The filter dock of a photoresist pump swings 7.5° on two of these, 3,000 a year, each time the filter is changed. Measured outward from the frame wall's face, where an M4 thread sits back in a 5.4 mm hole, the dock's stainless cheek lies between 1.5 and 3.0 mm and has a 6 mm hole; an M4 screw with an 8 mm head is tightened fully, yet the cheek must stay free to turn. A hand pulls the dock with 50 N at 105 mm from the pivot against sockets 64.5 mm from it, which leaves 81 - 50 = 31 N for the pair, or 16 N each, and the joint runs without grease near solvent.

The screw must be tight while the cheek turns, so the bush carries the clamping and the cheek runs on the bush. It is 3.1 mm long, 0.1 mm more than the distance to the cheek's outer face; the screw head therefore stops on the bush and still keeps the cheek on.

I turn it from phosphor bronze, which runs dry on stainless steel without seizing, as steel on steel may. The bearing is 5.92 mm across in the 6 mm hole. Its pressure is low: 16/(5.9 × 1.5) = 1.8 MPa.

A flange 10 mm across and 1.4 mm thick holds the cheek off the wall with 0.1 mm of play. It also gives the bush a seat: without it, the 5.92 mm body would bear on a rim only 0.26 mm wide round the wall's 5.4 mm hole. The bore is 4.1 mm, close on the M4 screw, so the pivot stays centred.

The part in OpenSCAD (millimetres):

```openscad
// Pivot bush.

$fn = 96;

BRACKET_T = 1.5;
WALL_HALF = 41;
CRADLE_HALF = 42.5;
CHEEK_X = CRADLE_HALF + BRACKET_T;
BUSH_D = 6;
BUSH_BORE = 4.1;
BUSH_L = CHEEK_X - WALL_HALF + 0.1;
eps = 0.01;

module rod(d, z0, z1) {
    translate([0, 0, min(z0, z1)])
        cylinder(d = d, h = abs(z1 - z0));
}

difference() {
    union() {
        rod(10, 0, CRADLE_HALF - WALL_HALF - 0.1);
        rod(BUSH_D - 0.08, 0, BUSH_L);
    }
    rod(BUSH_BORE, -eps, BUSH_L + eps);
}
```
